- Runs from front to rear along a cabinet's side, between two posts, and carries what is bolted across or against it. One design serves both sides and all heights.
- Datums: the cabinet's two vertical middle planes, and the rail's top.
- The posts' facing walls are 707 mm apart. Their sealing lips limit the rail to 391 mm from the centre.
- Cross rails lie on top, with M8 bolts 377 mm from the centre, at -237.5, -112.5, 12.5 and 162.5 mm from the middle of the depth.
- Control plate and wiring duct stand against an upright face 359 mm from the centre. Their M8 bolts are 18 mm below the top, at -187.5, -87.5 and 312.5 mm.
- Load: switch and bars, about 90 kg by estimate. If one pair of rails takes it all, half each, that is 441 N a rail at -112.5 mm.
- 1600 pieces yearly.

Bolts arrive from above and from the side, so the rail is an angle: 30 × 30 mm, from 2 mm S355, lasered and bent once. It is 707 mm long and welded between the posts' walls. The flat leg ends at 389 mm, 2 mm inside the posts' lips.

All the bolt positions fall on one 25 mm grid. Each leg therefore has 26 holes of 9 mm, from -312.5 to 312.5 mm, 18 mm from the corner. The rows are symmetrical, so a rail turned round fits the other side, and one blank replaces a set of different ones.

The holes weaken the angle, since both rows lie in the same sections. The load bends it with 441 × 241 × 466 / 707 = 70 N·m. Through a pair of holes the section modulus is about 0.33 cm³, which gives some 210 MPa. S355 keeps that below two thirds of its yield point.

The model, in build123d:

```python
"""Side rail. x = 0 is the upright face, 359 from the cabinet's middle plane, and x points outward; y = 0 is the middle of the depth, z = 0 the rail's top."""

from build123d import *

WIDTH = 800  # over the roof; the depth is the same
SHEET = 1.5  # door and frame
SKIN = WIDTH / 2 - 2  # the door's outer face
SKIN_IN = SKIN - SHEET  # inner faces of door, cover and walls
GASKET_GAP = 4
NOTCH = 37.5
POST = SKIN_IN - GASKET_GAP - NOTCH  # root of the notch
RAIL_L = 2 * (POST - SHEET)
SIDE_RAIL = 30
SIDE_T = 2
SIDE_GAUGE = 18
GRID = 25
CLEAR = {3: 3.4, 4: 4.5, 5: 5.5, 6: 6.6, 8: 9, 10: 11, 12: 13.5}
CUT = Mode.SUBTRACT


def strip(path, t, r):
    """Section of bent sheet: t thick about the middle line path, with the inside radius r."""
    points = [Vector(p) for p in path]
    ways = [(b - a).normalized() for a, b in zip(points, points[1:])]
    corners = []
    for side in (1, -1):
        row = []
        for p, a, b in zip(points, ways[:1] + ways, ways + ways[-1:]):
            out = Vector(-a.Y - b.Y, a.X + b.X) / (1 + a.dot(b))
            turn = a.cross(b).Z * side
            row.append((p + out * side * t / 2, 0 if abs(turn) < 1e-6 else r if turn > 0 else r + t))
        corners += row[::-side]
    with BuildSketch() as section:
        Polygon(*[(p.X, p.Y) for p, _ in corners], align=None)
        for p, radius in corners:
            if radius:
                fillet(section.vertices().sort_by_distance(p)[0], radius)
    return section.sketch


def discs(places, d):
    with BuildSketch() as sketch:
        with Locations(*places):
            Circle(d / 2)
    return sketch.sketch


def pierce(sketch):
    """Cuts the sketch right through the piece that is being built."""
    extrude(sketch, 1000, both=True, mode=CUT)


row = [(k + 0.5) * GRID for k in range(-13, 13)]
with BuildPart() as piece:
    extrude(Plane.XZ * strip([(SIDE_T / 2, -SIDE_RAIL), (SIDE_T / 2, -SIDE_T / 2), (SIDE_RAIL, -SIDE_T / 2)], SIDE_T, SIDE_T), RAIL_L / 2, both=True)
    pierce(discs([(SIDE_GAUGE, y) for y in row], CLEAR[8]))
    pierce(Plane.YZ * discs([(y, -SIDE_GAUGE) for y in row], CLEAR[8]))

result = piece.part
```
